A small camera hangs under a toy quadcopter in a case split along its optical axis. This is the lower half.

Datum: optical axis, y to the rear, z up, mm.

- Upper half: meets this one at z 0, with a rounded outline 11.3 to each side from about y -20 to 21.5, but for a scallop of radius 16, 2 deep, in the +x side at y 4.3. It has posts with 1.1 pilot holes at (0, -4.5) and (0, 13) for 1.4 x 5 tapping screws.
- Camera board: 16 wide, 1 thick, centred on z 0, y -12 to 17, with 1.6 holes at the same two places; it must be clamped.
- Lens barrel: 7.2 across, looking out at y -19. The block behind it reaches z -4.
- Lead: three thin wires, leaving at the rear on the axis.
- Memory card: in the upper half's side at x 10.5, y 4.3; fingers must reach it.
- Heat: 0.5 W.
- Nothing below z -15.
- 100,000 a year.

The case hangs low and gets knocked, so it is moulded in polypropylene with a 0.8 mm wall. Its outline is turned about the optical axis and matches the upper half, which puts its lowest point at z -11.3.

Two wells rise from the underside to z -0.5. They press the camera board against the posts above, so the same two screws close the case and clamp the board. Their heads sit deep in the wells, with nothing left to catch.

Half of a 7.6 mm port at the front leaves 0.2 mm round the lens barrel, and half of a 3 mm hole at the rear lets the wires out. Both lie on the joint, so they need no slide in the mould.

Between the wells, six slots, each 4 x 1.3 mm, let heat out. They run upright, along the mould's pull. A scallop 2 mm deep in the side continues the upper half's and gives a fingertip room under the card.

CAD program (CadQuery, mm):

```python
"""Camera bottom."""

import math
import cadquery as cq

WALL = 0.8
DRAFT = 0.6
CLEAR_D = 1.6
WELL_D = 3.1
WELL_OUTSIDE = WELL_D + 2 * WALL
CAMERA_Y = (-19, 21.5)
CAMERA_R = 11.3
BEZEL_R = 9.5
CAMERA_EYE_D = 7.6
CAMERA_SCREWS, CAMERA_BOARD = (-4.5, 13), (16, 29, 1)
SCALLOP_R = 16
SCALLOP_DEPTH = 2


def tan(degrees):
    return math.tan(math.radians(degrees))


def post(x, y, d, free, root, draft=DRAFT):
    """A boss or core pin: d across at its free end, thicker toward its root below."""
    h = free - root
    return cq.Solid.makeCone(d / 2, d / 2 + h * tan(draft), h, cq.Vector(x, y, free), cq.Vector(0, 0, -1))


def slab(x, y, w, l, free, root, r, draft=DRAFT):
    """A rib or pocket: w by l at its free end, larger toward its root below."""
    h = free - root
    more = h * tan(draft)
    wide = cq.Sketch().rect(w + 2 * more, l + 2 * more).vertices().fillet(r + more)
    narrow = cq.Sketch().rect(w, l).vertices().fillet(r)
    return (
        cq.Workplane("XY", origin=(x, y, root))
        .placeSketch(wide, narrow.moved(cq.Location(cq.Vector(0, 0, h))))
        .loft(ruled=True)
    )


def camera_skin(wall):
    nose, tail = CAMERA_Y
    points = [(0, nose - 0.8), (BEZEL_R, nose + 0.6), (CAMERA_R, nose + 10), (CAMERA_R, tail - 10), (CAMERA_R - 2.3, tail - 1.5), (0, tail)]
    points += [(-x, y) for x, y in reversed(points[1:-1])]
    outline = cq.Wire.makePolygon([cq.Vector(x, y, 0) for x, y in points], close=True)
    outline = outline.fillet2D(2, [v for v in outline.Vertices() if abs(v.X) > 1])
    if wall:
        outline = outline.offset2D(-wall)[0]
    half = cq.Sketch().face(outline).push([(CAMERA_R, 0)]).rect(2 * CAMERA_R, 60, mode="i")
    scallop = post(CAMERA_R - SCALLOP_DEPTH + SCALLOP_R, sum(CAMERA_SCREWS) / 2, 2 * (SCALLOP_R + wall), 0, -CAMERA_R, draft=2)
    return cq.Workplane("XY").placeSketch(half).revolve(360, (0, 0, 0), (0, 1, 0)).cut(scallop)


def camera_ports():
    """The lens looks out through the first, and the lead leaves by the second."""
    return [cq.Workplane("XZ", origin=(0, y + 2.5, 0)).circle(d / 2).extrude(5) for d, y in zip((CAMERA_EYE_D, 3), CAMERA_Y)]


def camera_vents():
    return [slab(x, y, 4, 1.3, -CAMERA_R + 4, -CAMERA_R - 1, r=0.6) for x in (-3.4, 3.4) for y in (1, 4, 7)]


board = CAMERA_BOARD[2] / 2
room = camera_skin(WALL)
for y in CAMERA_SCREWS:
    room = room.cut(post(0, y, WELL_OUTSIDE, -board, -CAMERA_R))

upper_half = cq.Workplane("XY").box(60, 60, 30, centered=(True, True, False))
bottom = camera_skin(0).cut(room).cut(upper_half)
for y in CAMERA_SCREWS:
    bottom = bottom.cut(post(0, y, WELL_D, -board - WALL, -CAMERA_R - 1))
    bottom = bottom.cut(cq.Workplane("XY", origin=(0, y, -CAMERA_R)).circle(CLEAR_D / 2).extrude(CAMERA_R))
for opening in [*camera_ports(), *camera_vents()]:
    bottom = bottom.cut(opening)

result = bottom
```
